This is the barrel of a thumb-driven oil pump that hangs in a bottle's neck. Datum: pump axis, z up from the top of its socket in the deck; mm.

- Socket: ø12.1 down to z −2 for an O-ring, 9.5 × 1.5, then ø9.3, narrowing to ø9.17 at z −7, open below.
- Piston: its ring travels from z −4.1 to −8.3 in a 7.0 bore.
- Retainer: a disc of ø14.4, 1 thick, with its top at z 2.4 and a 0.3 chamfer there. It must snap in and hold 14 N upward.
- Inlet valve: a ø3 ball lifting 0.8, under a loose cage of ø6.4 × 1 that carries a return spring from z −21.4.
- Dip tube: ø4, soft, pushed in from below with its end at z −26.6.
- Oil at 1.6 MPa; the pump is pushed down with 81 N.
- 20,000 strokes; 200,000 a year.

One PP moulding can hold all these pieces, which saves joints under pressure. The wall is about 1.1 mm, so 1.6 MPa makes a hoop stress of 1.6 × 3.5 / 1.1 = 5 MPa. The bore has 0.6 degrees of draft; over the ring's 4.2 mm that is only 0.04 mm on the radius, which the ring follows.

At the top, a cup 16.8 mm across stands on the socket and takes the 81 N. Its inner catch is ramped on both sides, so it strips off the core and lets the retainer snap in. A band of ø9.7 mm under it squeezes the O-ring by 20%, and a low bead catches below the socket.

At the bottom, a 90-degree cone seats the ball. Four ribs guide the ball with 0.2 mm of play and carry the cage 0.8 mm above it. The dip tube's socket is 7 mm long and slightly tight, with an inner bead that bites the tube by 0.2 mm.

The part in CadQuery (millimetres):

```python
"""Pump cylinder."""

from math import cos, radians, sin, sqrt, tan
import cadquery as cq

WALL = 2
DRAFT = 0.6
PLAY = 0.2
TIGHT = 0.04
SLOPE, LAND = tan(radians(DRAFT)), 2.8  # a seat is free of draft over LAND
BEAD = 0.4
GLAND_L = 2
SHOULDER = 135
NECK_H = 10
GASKET_T = 2
GASKET_SQUEEZE = 0.4
BOTTLE_H = SHOULDER + NECK_H
HEAD_Z = 136
ROOF = BOTTLE_H - HEAD_Z + GASKET_T - GASKET_SQUEEZE
DECK = ROOF + WALL
PIVOT_X = -7
LEVER_Z = 31
LEVER_SWING = 10
PAD_R = 5
PUMP_X, PUMP_R, PUMP_FOOT, SOCKET_END, SOCKET_R = 17, 4.7, -26.6, -33.6, 3.1
PUMP_Z = DECK + 2
CATCH = 0.31
PUMP_BORE_R = 3.5
PUMP_SEAT = -7
FLANGE_T = 1.2
RETAINER_R = 7.2
STEM_HEAD_TOP = 17
PISTON_TOP = -1.8
PISTON_FACE = -6.4
PUMP_RING = 9.5
INLET_BALL = 3
INLET_APEX = -26.85
BALL_LIFT = 0.8
BAND_R = PUMP_RING / 2 + 0.1
RING_Z = (PISTON_TOP + PISTON_FACE) / 2
INLET_Z = INLET_APEX + INLET_BALL / sqrt(2)
CAGE_Z = INLET_Z + INLET_BALL / 2 + BALL_LIFT
REACH = PUMP_X - PIVOT_X
PAD_X, PAD_Z = REACH - 0.3, PUMP_Z + STEM_HEAD_TOP + PAD_R - LEVER_Z
STROKE = PAD_X * sin(radians(LEVER_SWING)) + PAD_Z * (1 - cos(radians(LEVER_SWING)))
TUBE_R = 2


def pump_bore(z):
    """The cylinder's inside radius at a height; it has its size where the piston ring runs."""
    return PUMP_BORE_R + (z - RING_Z + STROKE / 2) * SLOPE


def turned(*profile, arc=360):
    """A body of revolution about z through (r, z); a sector is centred on +y."""
    body = cq.Workplane("XZ").polyline(profile).close().revolve(arc, (0, 0, 0), (0, 1, 0))
    return body.rotate((0, 0, 0), (0, 0, 1), 90 - arc / 2) if arc < 360 else body


def bead(crest, z, way=1):
    """A retaining ring that stands out (1) or in (-1), round so that it strips from its mould."""
    return cq.Workplane(obj=cq.Solid.makeTorus(crest - way * BEAD, BEAD, cq.Vector(0, 0, z)))


floor, socket, cup, catch = INLET_APEX + 1.8, TUBE_R - TIGHT, RETAINER_R + 0.05, RETAINER_R - CATCH
# the retainer's catch has a ramp on both sides, so that it strips off its core
cylinder = turned(
    (pump_bore(0), 0), (pump_bore(0) + 0.3, FLANGE_T), (cup, FLANGE_T), (cup, 2 * FLANGE_T + catch - cup),
    (catch, 2 * FLANGE_T), (catch, 2 * FLANGE_T + 0.3),
    (cup, 3 * FLANGE_T), (cup + 1.15, 3 * FLANGE_T), (cup + 1.15, 2.5 * FLANGE_T), (cup + 1.1, 0),
    (BAND_R, 0), (BAND_R, 0.4 - GLAND_L), (PUMP_R - GLAND_L * SLOPE, -GLAND_L),
    (PUMP_R + PUMP_FOOT * SLOPE, PUMP_FOOT + 0.6), (SOCKET_R + 0.1, PUMP_FOOT - 0.4),
    (SOCKET_R, SOCKET_END), (socket + 0.05, SOCKET_END), (socket, PUMP_FOOT - LAND), (socket, PUMP_FOOT),
    (0.85, PUMP_FOOT), (0.85, INLET_APEX + 0.85),
    (1.8, floor), (pump_bore(floor), floor),
)
# one bead catches under the deck's socket, the other bites the dip tube
cylinder = cylinder.union(bead(PUMP_R + 0.12, PUMP_SEAT - 0.45))
cylinder = cylinder.union(bead(TUBE_R - 0.2, PUMP_FOOT - LAND + 0.6, -1))
# ribs guide the inlet ball and carry its cage
ball = INLET_BALL / 2 + PLAY
rib = turned((ball, floor - 0.2), (PUMP_BORE_R, floor - 0.2), (PUMP_BORE_R, CAGE_Z), (ball + 0.05, CAGE_Z), arc=26)
for angle in (0, 90, 180, 270):
    cylinder = cylinder.union(rib.rotate((0, 0, 0), (0, 0, 1), angle))

result = cylinder
```
